- Job: carries a tube coupling on a CF40 vacuum port. 600 a year.
- Datum: the sealing face.
- Port side, by the standard: 69.3 to 70 mm across, 12.7 to 13 thick; copper gasket 48.15 x 37 x 2 in a 48.3 recess; knife edge on 41.9, 0.65 below the face, 20 degree flank outward.
- Six M6 or 1/4-28 bolts on 58.7, with 12 mm washers on the back.
- Coupling body, stainless 316L, entered from the back: spigot 25.3 across, 5.0 long, wall 1.55, its end 1.2 below the face; then a square shoulder to a 31.2 neck.
- The body is joined for good, tight to 1e-9 mbar l/s, with no gas trapped towards the vacuum. The knife edge must stay true.
- Helium must be able to reach the gasket from outside.
- Load: 51 N from the air, pushing the body towards the chamber. Baked at 150 °C.

A permanent joint this tight calls for a weld, so I choose low-carbon 304L, turned from bar. The holes and slots are milled, and the sealing face is turned last so that no later cut disturbs the knife edge.

The weld goes on the vacuum side. The bore is 25.4 mm, and a groove 3 mm wide and 1.8 deep leaves a lip 1.55 mm thick round it. That equals the spigot's wall, so both melt evenly. The groove's outer wall is still 3.7 mm inside the knife edge and lengthens the heat's path.

From the back, a 31.5 mm counterbore 6.5 deep seats the shoulder, 6.2 mm from the face. Its 0.15 mm gap round the neck vents the crevice to air. A 0.4 mm chamfer at the bore clears the body's inside corner.

Two slots, 2 mm wide and 1.3 deep, run from recess to rim between bolts. The bolted gasket takes 1.0 mm of the recess, so helium passes. The 6.7 mm holes clear both bolt sizes.

The model, in CadQuery:

```python
"""Flange."""

import math
import cadquery as cq

EDGE = 0.2  # broken edges
ROOT_CLEAR = 0.4  # chamfer at the bore that clears the body's inside corner
FLANGE_D, FLANGE_T, RIM_CHAMFER = 69.3, 12.7, 0.7
BOLTS, BOLT_CIRCLE, BOLT_HOLE, BOLT_SINK = 6, 58.7, 6.7, 7.7
RECESS_D, RECESS_DEPTH = 48.3, 1.2  # centres the CF40 copper gasket
KNIFE_D, KNIFE_DEPTH, KNIFE_FLANK, KNIFE_BACK = 41.9, 0.65, 20, 70  # CF40 knife edge
FLOOR_D = KNIFE_D - 2 * (RECESS_DEPTH - KNIFE_DEPTH) / math.tan(math.radians(KNIFE_BACK))
FLANK_DEPTH = KNIFE_DEPTH + (RECESS_D - KNIFE_D) / 2 * math.tan(math.radians(KNIFE_FLANK))  # at the recess wall
FOOT_R = 0.5  # the cutter's radius, where the flank meets the wall
SLOTS, SLOT_W, SLOT_DEPTH, SLOT_ANGLE = 2, 2, 1.3, 30  # leak-test slots, open to the room behind the gasket's rim
PILOT_D, NECK_SEAT_DEPTH = 25.4, 6.5  # stepped bore for the body
NECK_SEAT_D = 31.5  # leaves a fine gap round the neck, which vents the back of the weld
WELD_LIP_D, TREPAN_W, TREPAN_DEPTH = 28.5, 3, 1.8  # a relief groove leaves a weld lip as thick as the spigot's wall


def rims(piece, d):
    """The circular edges of diameter d, lowest first."""
    return (
        piece.edges("%CIRCLE")
        .filter(lambda e: abs(2 * e.radius() - d) < 0.001)
        .sort(lambda e: e.Center().z)
    )


flange = cq.Workplane("XY").circle(FLANGE_D / 2).extrude(FLANGE_T)
flange = rims(flange, FLANGE_D).chamfer(RIM_CHAMFER)

# wall, flank, knife edge and floor
profile = (
    cq.Sketch()
    .polygon([
        (0, 0), (RECESS_D / 2, 0), (RECESS_D / 2, FLANK_DEPTH), (KNIFE_D / 2, KNIFE_DEPTH),
        (FLOOR_D / 2, RECESS_DEPTH), (0, RECESS_DEPTH), (0, 0),
    ])
    .vertices(">Y")
    .fillet(FOOT_R)
    .reset()
)
recess = cq.Workplane("XZ").placeSketch(profile).revolve(360, (0, 0, 0), (0, 1, 0))

# weld relief
trepan = (
    cq.Workplane("XY", origin=(0, 0, RECESS_DEPTH))
    .circle(WELD_LIP_D / 2 + TREPAN_W)
    .circle(WELD_LIP_D / 2)
    .extrude(TREPAN_DEPTH)
)
flange = flange.cut(recess).cut(trepan)

flange = (
    flange.faces(">Z").workplane()
    .cboreHole(PILOT_D, NECK_SEAT_D, NECK_SEAT_DEPTH)
    .faces(">Z").workplane()
    .polarArray(BOLT_CIRCLE / 2, 0, 360, BOLTS)
    .cskHole(BOLT_HOLE, BOLT_SINK, 90)
)
flange = rims(flange, BOLT_HOLE)[:BOLTS].chamfer(EDGE)  # on the sealing face
flange = rims(flange, PILOT_D)[-1].chamfer(ROOT_CLEAR)

# the slots cross the outer face only, clear of the knife
slots = (
    cq.Workplane("XY")
    .polarArray((RECESS_D + FLANGE_D) / 4, SLOT_ANGLE, 360, SLOTS)
    .slot2D((FLANGE_D - RECESS_D) / 2 + SLOT_W, SLOT_W)
    .extrude(SLOT_DEPTH)
)

result = flange.cut(slots)
```
